A plate reader has an entry for injector tubes in its roof, which stays shut until injectors are fitted. This piece closes it.
- The entry lies in a round recess 7 mm deep, 51.4 mm across at its floor and 52 at the roof.
- A foam gasket 1.5 mm thick lies on the floor and must be squeezed to 1 mm.
- Two M3 threaded inserts, 4 mm long, sit flush with the floor, 28 mm apart about the centre. Their slotted screws are 6 mm long under a head 9 mm across and 3 high.
- Top flush with the roof, and nothing standing above it.
- Wiped with 70% ethanol. It should match the moulded PC-ABS hood.
- 800 a year.

With the gasket at 1 mm in a 7 mm recess, a cover 6 mm high ends flush. It is 49.4 mm across at its foot, which leaves 1 mm all round.

I mould it in the hood's PC-ABS, so that colour and surface match. A solid disc 6 mm thick would sink as it cools, so the underside is hollow: 2.5 mm on top and a 2 mm rim. The rim and two screw bosses press the foam, which takes less force than squeezing the whole disc.

Each screw sits in a well 4 mm deep, so its 3 mm head ends 1 mm below the surface. The well is 10.4 mm wide at its floor, for the 9 mm head. That floor is 2 mm thick, and 6 − 2 − 1 = 3 mm of thread reaches into the insert. The top edge has a 1 mm radius.

The part in CadQuery (millimetres):

```python
"""Port cover."""

import cadquery as cq

THIN = 2.5
PORT_D = 52
PORT_PITCH = 28
COVER_T = 6
CLEAR = {2.5: 2.9, 3: 3.4, 4: 4.5, 5: 5.5}


def pair(pitch, x=0, y=0):
    return [(x - pitch / 2, y), (x + pitch / 2, y)]


cover = (
    cq.Workplane("XZ")
    .polyline([
        (0, COVER_T - THIN),
        (PORT_D / 2 - 3.5, COVER_T - THIN),
        (PORT_D / 2 - 3.3, 0),
        (PORT_D / 2 - 1.3, 0),
        (PORT_D / 2 - 1.5, COVER_T),
        (0, COVER_T),
    ])
    .close()
    .revolve(360, (0, 0), (0, 1))
    .faces(">Z")
    .edges()
    .fillet(1)
)

for x, y in pair(PORT_PITCH):
    boss = cq.Solid.makeCone(7, 7.6, COVER_T - 1, pnt=cq.Vector(x, y, 0))
    pocket = cq.Solid.makeCone(5.2, 6.5, COVER_T - 2, pnt=cq.Vector(x, y, 2))
    cover = cover.union(cq.Workplane(obj=boss)).cut(cq.Workplane(obj=pocket))

holes = cq.Workplane("XY").pushPoints(pair(PORT_PITCH)).circle(CLEAR[3] / 2).extrude(2)

result = cover.cut(holes)
```
